We need the fixed inner length of a folding drone arm. It joins the centre frame to the fold and carries the wires inside.

All distances run outward from the aircraft's centre:

- Two frame clamps, bored 30.1 mm and 10 mm wide, are centred at 112 and 186 mm.
- A vertical M3 screw at 112 mm locates the part through its upper wall.
- The fold's socket, also bored 30.1 mm, opens at 276 mm and ends at 314 mm. Two 3 mm blind rivets enter it horizontally at 299 mm, one from each side.
- Wire plugs end at 64 mm, and the wires need room to bend before they enter.

Inside run two 4.2 mm power wires and a 2 mm signal lead, through a rubber bush with a 23 mm bore at the inner end.

The rotor pulls up with 135 N at 693 mm. The drone works outdoors among fertiliser dust. Make 400 a year.

This is a beam with wires inside, so a plain round tube does the job. The clamps and socket set its outside diameter at 30 mm. The highest moment is at the outer clamp: 135 × (693 - 186) = 68 N m. With a 1.2 mm wall the section modulus is 752 mm³, which gives 91 MPa. Drawn 7075-T6 yields at several times that, so the thin wall also has a reserve for knocks.

The tube is 214 mm long, from 100 to 314 mm. It fills the socket to its end, passes the inner clamp by 7 mm and leaves 36 mm for the wires to bend.

It is sawn from stock and has two 3.1 mm cross holes, drilled in a jig. The vertical one lies 12 mm from the inner end for the locating screw. The horizontal one, at 199 mm, takes the rivets. It lies at mid-height, where upward thrust causes almost no bending stress. Anodising protects the surface from fertiliser.

CAD program (CadQuery, mm):

```python
"""Arm stub. z runs outward along the arm from the tube's inner end, which lies 100 mm from the aircraft's centre; x points down."""

import cadquery as cq

FOLD_R = 324
ARM_D, ARM_WALL = 30, 1.2
RIVET_HOLE = 3.1
CLAMP_RS = (112, 186)
STUB_R = 100
INNER_L = 48
INNER_SEAT = 38
INNER_RIVET = -25


def across(d, z, plane):
    """A cross hole through the tube, square to that plane."""
    return cq.Workplane(plane, origin=(0, 0, z)).circle(d / 2).extrude(ARM_D, both=True)


STUB_L = FOLD_R - INNER_L + INNER_SEAT - STUB_R

result = (
    cq.Workplane("XY")
    .circle(ARM_D / 2)
    .circle(ARM_D / 2 - ARM_WALL)
    .extrude(STUB_L)
    .cut(across(RIVET_HOLE, CLAMP_RS[0] - STUB_R, "YZ"))
    .cut(across(RIVET_HOLE, FOLD_R + INNER_RIVET - STUB_R, "XZ"))
)
```
